Pressed on a flat aluminium floor, this disc shuts a 25 mm vacuum port; lifted 10 mm, it lets gas past. Measure up from the floor with the valve shut. A 26.5 × 3.55 mm O-ring must seal on the floor with 20 to 30% squeeze, fill its room to 85% at most, and stay on the disc when it lifts. The stem above has a 16 mm shoulder at 21 mm and an M8 stud 12 mm long, tightened to 6.5 N m while the stem is held. A 316L bellows, 30 mm outside and 21 mm inside, of 0.1 mm sheet, ends in a flat flange at 6.6 mm and needs a helium-tight joint; air is inside it, vacuum outside. The disc enters through a 48 mm mouth. It bears 2 bar from either side, and 3.5 kN when the handle is forced. The yearly quantity is 1,200.

The bellows joint and the vacuum decide the steel: 316L, turned from bar. The disc is 38 mm across and 5 mm thick, with a 14 mm hub up to the stem's shoulder.

The ring sits in a dovetail 2.7 mm deep, which squeezes it 24% before metal meets metal and caps the squeeze under a forced handle. The groove is 6 mm wide at its floor and 3 mm at its mouth, so the 3.55 mm ring cannot fall out; it is 82% full. The dovetail is milled. Its cutter enters by a 6.2 mm drop hole on the port's side, which leaves the outer lip whole. A 1 mm hole vents the groove's outer corner.

The M8 hole is blind and leaves 3.8 mm of metal, so no leak path crosses the disc. Two blind 3 mm holes in the face take a pin spanner. The bellows is welded to a lip 30 mm across and 0.5 mm thick, with a 20.5 mm cuff to centre it.

The model, in FreeCAD:

```python
"""Valve disc."""

import math
import FreeCAD as App
import Part
from FreeCAD import Vector

SEAT_BREAK = 0.3
SPANNER_D = 3
DISC_D, DISC_T, HUB_D, HUB_TOP = 38, 5, 14, 21
RING_D, RING_CORD = 26.5, 3.55  # ISO 3601 seat ring
GROOVE_W, GROOVE_MOUTH, GROOVE_DEPTH, GROOVE_ANGLE = 6, 3, 2.7, 60  # the dovetail that keeps the ring, polished along it
GROOVE_R = (RING_D + RING_CORD) / 2
DROP_D = 6.2  # lets the cutter in from the port's side, so that the outer lip runs all round
DROP_R = GROOVE_R - (DROP_D - GROOVE_MOUTH) / 2 - 0.1
BLEED_D, BLEED_Z, BLEED_L = 1, 1.8, 2  # vents the groove's outer corner
DISC_SPAN, DISC_SPANNER_DEPTH = 14, 3  # holes for the pin spanner that tightens it on the stem
STUD_D = 8
STUD_PITCH = 1.25
STUD_TAP = 14
STUD_DRILL = 16
BELLOWS_OD = 30
BELLOWS_ID = 21
LIP_T, LIP_GAP, LIP_NECK_D = 0.5, 1.1, 26  # the gap keeps the weld's heat in the lip
CUFF_D, CUFF_L = BELLOWS_ID - 0.5, 1  # centres the end flange, and stops short of the working folds
LIP_H = LIP_GAP + LIP_T


def rims(part, *circles):
    """The circular edges about z that have the given (diameter, height)."""
    return [e for e in part.Edges if isinstance(e.Curve, Part.Circle) for d, z in circles
            if abs(2 * e.Curve.Radius - d) < 1e-4 and (e.Curve.Center - Vector(0, 0, z)).Length < 1e-4]


def drill_point(d, angle=140):
    return d / 2 / math.tan(math.radians(angle / 2))


def drilled(d, depth, angle=140):
    """A blind hole with the drill's point, running down from z = 0."""
    point = drill_point(d, angle)
    hole = Part.makeCylinder(d / 2, depth, Vector(0, 0, -depth))
    return hole.fuse(Part.makeCone(0, d / 2, point, Vector(0, 0, -depth - point))).removeSplitter()


def tapped(d, pitch, thread, depth):
    hole = Part.makeCylinder(d / 2, thread, Vector(0, 0, -thread))
    return hole.fuse(drilled(round(d - pitch, 1), depth)).removeSplitter()


def weld_lip():
    """The thin rim that an end of the bellows is welded to, standing on z = 0."""
    neck = Part.makeCylinder(LIP_NECK_D / 2, LIP_GAP)
    rim = Part.makeCylinder(BELLOWS_OD / 2, LIP_T, Vector(0, 0, LIP_GAP))
    cuff = Part.makeCylinder(CUFF_D / 2, CUFF_L, Vector(0, 0, LIP_H))
    lip = neck.fuse(rim).fuse(cuff).removeSplitter()
    return lip.makeChamfer(SEAT_BREAK, rims(lip, (CUFF_D, LIP_H + CUFF_L)))


disc = Part.makeCylinder(DISC_D / 2, DISC_T)
disc = disc.fuse(weld_lip().translated(Vector(0, 0, DISC_T)))
disc = disc.fuse(Part.makeCylinder(HUB_D / 2, HUB_TOP)).removeSplitter()
disc = disc.makeChamfer(SEAT_BREAK, rims(disc, (DISC_D, 0), (DISC_D, DISC_T), (HUB_D, HUB_TOP)))

# the mouth's walls run straight up to the dovetail's flanks
mouth_h = GROOVE_DEPTH - (GROOVE_W - GROOVE_MOUTH) / 2 * math.tan(math.radians(GROOVE_ANGLE))
profile = Part.makePolygon([
    Vector(GROOVE_R - GROOVE_MOUTH / 2, 0, 0),
    Vector(GROOVE_R - GROOVE_MOUTH / 2, 0, mouth_h),
    Vector(GROOVE_R - GROOVE_W / 2, 0, GROOVE_DEPTH),
    Vector(GROOVE_R + GROOVE_W / 2, 0, GROOVE_DEPTH),
    Vector(GROOVE_R + GROOVE_MOUTH / 2, 0, mouth_h),
    Vector(GROOVE_R + GROOVE_MOUTH / 2, 0, 0),
    Vector(GROOVE_R - GROOVE_MOUTH / 2, 0, 0),
])
disc = disc.cut(Part.Face(profile).revolve(Vector(0, 0, 0), Vector(0, 0, 1), 360))
disc = disc.cut(Part.makeCylinder(DROP_D / 2, GROOVE_DEPTH, Vector(DROP_R, 0, 0))).removeSplitter()

# starts 1 mm outside the disc
disc = disc.cut(Part.makeCylinder(BLEED_D / 2, BLEED_L + 1, Vector(0, DISC_D / 2 + 1, BLEED_Z), Vector(0, -1, 0)))

spanner_hole = drilled(SPANNER_D, DISC_SPANNER_DEPTH).rotated(Vector(0, 0, 0), Vector(1, 0, 0), 180)
for y in (DISC_SPAN / 2, -DISC_SPAN / 2):
    disc = disc.cut(spanner_hole.translated(Vector(0, y, 0)))

disc = disc.cut(tapped(STUD_D, STUD_PITCH, STUD_TAP, STUD_DRILL).translated(Vector(0, 0, HUB_TOP)))

result = disc.removeSplitter()
Part.show(result)
```
